Under a site machine's hood, one removable carrier must hold the electrical units, 7 kg in all, ready wired. It rests on two upright plates, 10 mm thick, centred 67 mm each side of the centreline, with M6 threads at 0, 195 and 395 mm (all lengths run rearward from the front pair). The units have 4 mm feet for M6:

- controller, at 95, 215 left: 140 × 190
- charger, at 350, 215 left: 230 × 110, cooled from below
- contactors, at 55 and 175, 170 right: 84 across
- fuse, at 315, 170 right: 110 across
- terminals, at 450, 10 right: 230 across
- inclinometer, at 55, middle: 64 across

An earth point goes at 491, 260 left, and a 70 mm hose way at 265 on the middle. The hood's frame is 342 mm from the centreline. Sixty a year.

One flat plate carries everything, so the units can be wired on a bench and dropped in together. It is 528 × 581 mm, laser-cut from 6 mm aluminium 5052. In steel it would weigh about 14 kg; this is under 5, and one person can lift it out with its units. It stays bare, so the earth screw bites on metal and the controller's heat spreads into the plate.

The 6 mm suits the screws: an M6 × 10 passes a 4 mm foot and fills the tapped hole without standing out below. Bending is slight. The controller and charger overhang the left support by about 150 mm, and their 5 kg give 7 N m, some 2 MPa.

Six clearance holes meet the upright plates. A 190 × 80 mm slot under the charger lets air in, and a 70 mm hole passes the lines. The left edge stops 6 mm short of the hood's frame.

CAD program (FreeCAD, mm):

```python
"""Shelf. x runs forward, and the front pair of threads lies at x = -635; y runs to the left from the centreline, and z = 0 is the underside."""

import FreeCAD as App
import Part
from FreeCAD import Vector

CLEAR = {3: 3.4, 4: 4.5, 5: 5.5, 6: 6.6, 8: 9, 10: 11, 12: 13.5, 16: 17.5, 20: 22}
HOSE_WAY = 70
HALF = 348
FRAME_T = 6
INSIDE = HALF - FRAME_T
POST_HALF = 72
KEEL_T = 10
SHELF_WAY = (-900, 0)
SHELF_EARTH = (-1126, 260)
SHELF_X, SHELF_T, SHELF_SCREWS = (-1140, -612), 6, (-1030, -830, -635)
# Each unit is its centre and its screws about that centre
TRACTION = ((-730, 215), [(x, y) for x in (-70, 70) for y in (-95, 95)])
CHARGER = ((-985, 215), [(x, y) for x in (-115, 115) for y in (-55, 55)])
CONTACTORS = [((x, -170), [(0, -42), (0, 42)]) for x in (-690, -810)]
FUSE = ((-950, -170), [(0, -55), (0, 55)])
TERMINALS = ((-1085, -10), [(0, -115), (0, 115)])
INCLINOMETER = ((-690, 0), [(0, -32), (0, 32)])
SHELF_UNITS = (TRACTION, CHARGER, FUSE, *CONTACTORS, TERMINALS, INCLINOMETER)


def spots(unit):
    """A unit's screws on the plate that carries it."""
    at, screws = unit
    return [(at[0] + x, at[1] + y) for x, y in screws]


def oblong(x0, y0, x1, y1, r):
    """A plate of the shelf's thickness with its upright edges rounded."""
    box = Part.makeBox(x1 - x0, y1 - y0, SHELF_T, Vector(x0, y0, 0))
    upright = [e for e in box.Edges if abs(e.CenterOfMass.z - SHELF_T / 2) < 1e-6]
    return box.makeFillet(r, upright)


def holes(d, centres):
    """Cutters for round holes through the shelf."""
    return [Part.makeCylinder(d / 2, SHELF_T, Vector(x, y, 0)) for x, y in centres]


def slot(length, width, centre):
    """Cutter for a round-ended slot along x, length overall."""
    x, y = centre
    r = width / 2
    h = length / 2 - r
    a, b = Vector(x - h, y - r, 0), Vector(x + h, y - r, 0)
    c, d = Vector(x + h, y + r, 0), Vector(x - h, y + r, 0)
    wire = Part.Wire([
        Part.LineSegment(a, b).toShape(),
        Part.Arc(b, Vector(x + h + r, y, 0), c).toShape(),
        Part.LineSegment(c, d).toShape(),
        Part.Arc(d, Vector(x - h - r, y, 0), a).toShape(),
    ])
    return Part.Face(wire).extrude(Vector(0, 0, SHELF_T))


plate = oblong(SHELF_X[0], -245, SHELF_X[1], INSIDE - 6, 15)
cutters = holes(CLEAR[6], [(x, side * (POST_HALF - KEEL_T / 2)) for x in SHELF_SCREWS for side in (-1, 1)])
cutters += holes(6, [SHELF_EARTH] + [spot for unit in SHELF_UNITS for spot in spots(unit)])
cutters += holes(HOSE_WAY, [SHELF_WAY])
cutters.append(slot(190, 80, CHARGER[0]))  # air way

result = plate.cut(cutters)
Part.show(result)
```
